A cable chain sags behind a 40 mm square profile column, and the light shell that catches it needs an arm from the column's rear face. From the centreline of that face's slot, which takes M5 nuts, the shell's upright wall lies parallel to the column's side with its inner face 38.5 mm to one side; its two 5.5 mm holes are 14 mm apart in height and 101 mm behind the face, and their screws come from outside the shell. On that same side a wiring duct stands on the column, ending 7.5 mm short of the rear face. Shell and chain weigh about 0.4 kg, centred some 145 mm behind the column, and a passing elbow may add 20 N sideways there; 50 arms a year.

One bend makes the arm: a short leg flat on the column, then a long one, 110 mm, inside the shell's wall. It is laser-cut from 4 mm S235, bent and powder coated.

The strip stands 30 mm high on edge, so 4 N at 145 mm gives only 1 MPa. The elbow decides: 20 N x 145 mm bends the short leg at its screw holes, where 19 mm of height is left, to 2,900 / 51 = 57 MPa.

The short leg lies wholly behind the rear face and so passes the duct with 7.5 mm to spare. It runs 12 mm past the slot's centreline, to bear on the column on both sides of the screws. Two screws, 14 mm apart in height, stop the arm from drooping. The long leg has holes for clinch nuts, because nobody can hold a loose nut inside the shell.

The part in CadQuery (millimetres):

```python
"""Support arm."""

import cadquery as cq

CLEAR = {3: 3.4, 4: 4.5, 5: 5.5, 6: 6.6, 10: 11}
CLINCH_HOLE = 6.4  # M5 self-clinching nut
STOUT = 4
COLUMN_Y = 275
SUPPORT_Y = 376
SUPPORT_R = 142
SUPPORT_WALL = 2.5
ARM_L = 110
ARM_H = 30
ARM_HOLES = (-7, 7)
ARM_REACH = 101
ARM_Y = SUPPORT_Y - SUPPORT_R + SUPPORT_WALL

foot_y = ARM_Y - COLUMN_Y

# Bent strip: inner radius STOUT, outer radius 2 * STOUT
arm = (
    cq.Workplane("XY")
    .moveTo(0, 12)
    .lineTo(0, foot_y + 2 * STOUT)
    .tangentArcPoint((2 * STOUT, foot_y), relative=False)
    .lineTo(ARM_L, foot_y)
    .lineTo(ARM_L, foot_y + STOUT)
    .lineTo(2 * STOUT, foot_y + STOUT)
    .tangentArcPoint((STOUT, foot_y + 2 * STOUT), relative=False)
    .lineTo(STOUT, 12)
    .close()
    .extrude(ARM_H / 2, both=True)
)

column_holes = (
    cq.Workplane("YZ")
    .pushPoints([(0, z) for z in ARM_HOLES])
    .circle(CLEAR[5] / 2)
    .extrude(STOUT)
)
clinch_holes = (
    cq.Workplane("XZ", origin=(0, foot_y, 0))
    .pushPoints([(ARM_REACH, z) for z in ARM_HOLES])
    .circle(CLINCH_HOLE / 2)
    .extrude(-STOUT)
)

result = arm.cut(column_holes).cut(clinch_holes)
```
